A steerable thruster hangs between two arms at the tail of an underwater vehicle. Design one arm that serves on either side.

Datum is the thruster's pivot centre: x forward, y outboard, z up. A pivot screw, M12 x 1, lies on the y axis; its head bears at y = 97, and the moving ring reaches y = 85.5. The arm stands on a flat frame plate at x = 365, with 9 mm screw holes at y = 136, z = ±22, and 5 mm dowels at y = 127 and 145, z = 0.

Inboard, moving gear reaches y = 96 at x = 85 and 108 from x = 160 on. Outboard, the skin's inside is at y = 117 at x = 85, 142 at 160 and 170 at 260. Fairing strips bear at z = ±10 and take M6 screws at x = 160, y = 132, from above and below.

At y = 81 the pivot pushes outward with 500 N and along x with 900 N, or along x alone with 2 kN. Sea water; the screws are stainless steel, and the frame carries a zinc anode. 20 a year.

The arm must pass between moving gear and skin, so its plan is a cranked blade that follows both. I mill it from 6061-T6 plate, from both sides, which leaves the foot standing.

The blade is 20 mm thick, because the fairing strips bear at z = ±10. One M6 thread through it takes the screws from both faces.

At the tip there is room for 10 mm of width only. From there the blade widens, and is 32 mm wide at the foot. Along the blade the worst section is near x = 82, where it is 14.2 mm across. If both forces bend it the same way, it sees (500 x 82 + 900 x 23.5) / 672 mm³ = 92 MPa, about a third of the yield; the 2 kN alone give less there. They tell at the tip, where the M12 thread leaves 8 x 10 mm. Even if that section took their whole pull and moment, it would see 2000 x 11 / 133 mm³ + 2000 / 80 mm² = 190 MPa, about 70% of the yield, so it holds.

The foot is 16 mm thick and 60 high, with a 4 mm fillet. Two M8 threads hold it, and two reamed dowel holes set the pivot's position, so both arms line up without fitting.

Everything is symmetrical about z = 0. Turned over, the same piece fits the other side.

In sea water the stainless screws would eat the aluminium. So the arm is anodised, all but its threads and the seat of the pivot screw's head, and the screws go in with conductive zinc paste, which ties it to the frame's anode. Only the pivot screw is set with thread lock instead, since steering could work it loose; it makes contact under its head.

The model, in FreeCAD:

```python
"""Fork arm. One shape for both sides; the origin is the gimbal's centre. Two dowels set its foot on the cross frame."""

import math
import FreeCAD as App
import Part
from FreeCAD import Vector

HULL_R = 266.5
JOINTS = (1530, 2480, 3430, 4730, 5570)  # stations of the five bands
BAND_GAP = 19  # from a joint to the fairing's end
TAIL_ARCS = ((7500, 4.8), (2250, 21.2))  # radius of each arc of the outline, and the slope at its end
NOSE_ARCS = ((1000, 15), (430, 50), (145, 90))  # the blunt tip
TAIL_SCREWS = [405 + 246 * k for k in range(5)]
SCREW_LINE = 0.9  # the cover screws stand at this share of the skin's radius
RAIL_T = 20
RAIL_TOP = RAIL_T / 2
FRAME_X = 610
FORK_FOOT, FORK_FILLET, FORK_SCREW, FORK_DOWEL_Y, FORK_DOWEL = (16, 60), 4, (136, 22), (127, 145), (5, 20)
GIMBAL_X = 245
FORK_IN, FORK_OUT = 87, 97
FORK_INNER = ((45, FORK_IN), (85, 98), (160, 112), (FRAME_X - GIMBAL_X, 120))
FORK_OUTER = ((38, FORK_OUT), (85, 113), (160, 139), (260, 152), (FRAME_X - GIMBAL_X, 152))
SIDES = (1, -1)
X = Vector(1, 0, 0)
Y = Vector(0, 1, 0)
Z = Vector(0, 0, 1)


def sin(angle):
    return math.sin(math.radians(angle))


def cos(angle):
    return math.cos(math.radians(angle))


def outline(*points):
    """A polygon in the XY plane. A third number rounds that corner."""
    corners = [Vector(p[0], p[1], 0) for p in points]
    bends = []  # start, middle and end of each corner
    for i, (point, p) in enumerate(zip(points, corners)):
        if len(point) == 2:
            bends.append((p, None, p))
            continue
        size = point[2]
        before = (corners[i - 1] - p).normalize()
        after = (corners[(i + 1) % len(corners)] - p).normalize()
        half = before.getAngle(after) / 2
        reach = size / math.tan(half)
        middle = p + (before + after).normalize() * (size / math.sin(half) - size)
        bends.append((p + before * reach, middle, p + after * reach))
    edges = []
    for i, (start, middle, end) in enumerate(bends):
        edges.append(Part.LineSegment(bends[i - 1][2], start).toShape())
        if middle is not None:
            edges.append(Part.Arc(start, middle, end).toShape())
    return Part.Face(Part.Wire(edges))


def drilled(diameter, depth, point, way):
    """The cylinder to cut for a hole that goes that way from a point."""
    return Part.makeCylinder(diameter / 2, depth, point, way)


def skin_arcs(end):
    """Centre, radius and the two slopes of each arc of the "tail" or "nose" outline, from its joint outward."""
    arcs, way, x = (TAIL_ARCS, -1, JOINTS[0] - BAND_GAP) if end == "tail" else (NOSE_ARCS, 1, JOINTS[-1] + BAND_GAP)
    r, start = HULL_R, 0
    for radius, slope in arcs:
        if slope == 90:  # the last arc closes on the axis
            radius = r / cos(start)
        centre = (x - way * radius * sin(start), r - radius * cos(start))
        yield centre, radius, way * start, way * slope
        x, r, start = centre[0] + way * radius * sin(slope), centre[1] + radius * cos(slope), slope


def skin_r(x, inset=0):
    """Radius of the skin at a station, or of a surface that far inside it."""
    if JOINTS[0] - BAND_GAP <= x <= JOINTS[-1] + BAND_GAP:
        return HULL_R - inset
    for (cx, cr), radius, _, last in skin_arcs("tail" if x < JOINTS[0] else "nose"):
        if abs(x - cx) <= (radius - inset) * abs(sin(last)):
            break
    return cr + math.sqrt((radius - inset) ** 2 - (x - cx) ** 2)


def screw_y(x):
    return round(SCREW_LINE * skin_r(x))


end, (thick, high) = FORK_INNER[-1][0], FORK_FOOT
core, run_on = FORK_DOWEL[0] - 0.25, FORK_DOWEL[1] / 2 + 2.5

inner = [(*p, 30) for p in FORK_INNER[:-1]] + [FORK_INNER[-1]]
outer = [(*p, 30) for p in FORK_OUTER[:-1]] + [FORK_OUTER[-1]]
arm = outline((0, FORK_IN), *inner, *reversed(outer), (0, FORK_OUT)).extrude(Z * high)
arm.translate(Z * (-high / 2))
for s in SIDES:
    side = outline((0, s * RAIL_TOP), (end - thick, s * RAIL_TOP, FORK_FILLET), (end - thick, s * high), (0, s * high))
    arm = arm.cut(side.rotated(Vector(0, 0, 0), X, 90).extrude(Y * HULL_R))
arm = arm.fuse(Part.makeCylinder(RAIL_TOP, FORK_OUT - FORK_IN, Vector(0, FORK_IN, 0), Y)).removeSplitter()

arm = arm.cut(drilled(12, FORK_OUT - FORK_IN, Vector(0, FORK_OUT, 0), -Y))  # M12 x 1 for the pivot pin
for s in SIDES:
    arm = arm.cut(drilled(8, thick, Vector(end, FORK_SCREW[0], s * FORK_SCREW[1]), -X))
for y in FORK_DOWEL_Y:
    arm = arm.cut(drilled(FORK_DOWEL[0] + 0.05, FORK_DOWEL[1] / 2 + 2, Vector(end, y, 0), -X))
    # the drill runs on past the reamer, and ends in its point
    drill = drilled(core, run_on, Vector(end, y, 0), -X)
    point = Part.makeCone(core / 2, 0, 0.3 * core, Vector(end - run_on, y, 0), -X)
    arm = arm.cut(drill.fuse(point))
arm = arm.cut(drilled(6, RAIL_T, Vector(TAIL_SCREWS[0] - GIMBAL_X, screw_y(TAIL_SCREWS[0]), RAIL_TOP), -Z))

result = arm.removeSplitter()
Part.show(result)
```
